- Keeps a forklift's load-wheel axle from sliding out, and covers its end.
- The axle sits loose in a 48 mm bore through a 12 mm steel plate. Its end lies 0.5 inside the plate's outer face.
- Round the bore the plate is flat out to a radius of 88.
- In turns the axle pushes outward with up to 1.5 kN, a tenth of the wheel's load.
- The part may stand out 20 from the plate.
- It has to come off from outside when a wheel is changed.
- Floor cleaning and knocks from pallets; indoors.
- 400 a year.

A flat disc over the bore does both jobs. Its diameter is 168 mm, which leaves a 4 mm border on the plate's round face.

Two M5 screws, 62 mm above and below the axle, hold it. When the axle pushes at the middle, the disc bends between them: 1.5 kN × 124 / 4 = 46.5 N m. Across the 168 mm width, 5 mm of steel sees about 66 MPa, so mild steel S235 is enough. The axle moves only 0.5 mm before it meets the disc.

The disc is laser-cut with its two 5.5 mm holes and powder coated against damp. With the low heads of button screws it stands out less than 8 mm. Removing two screws frees the axle.

The part in CadQuery (millimetres):

```python
"""Wheel disc. Covers the end of the load wheel's axle and keeps the axle in."""

import cadquery as cq

CLEAR = {3: 3.4, 4: 4.5, 5: 5.5, 6: 6.6, 8: 9, 10: 11, 12: 13.5, 16: 17.5}
DISC_R, DISC_T, DISC_SCREWS = 84, 5, [(0, -62), (0, 62)]

disc = (
    cq.Workplane("XY")
    .circle(DISC_R)
    .pushPoints(DISC_SCREWS)
    .circle(CLEAR[5] / 2)
    .extrude(DISC_T)
)

result = disc
```
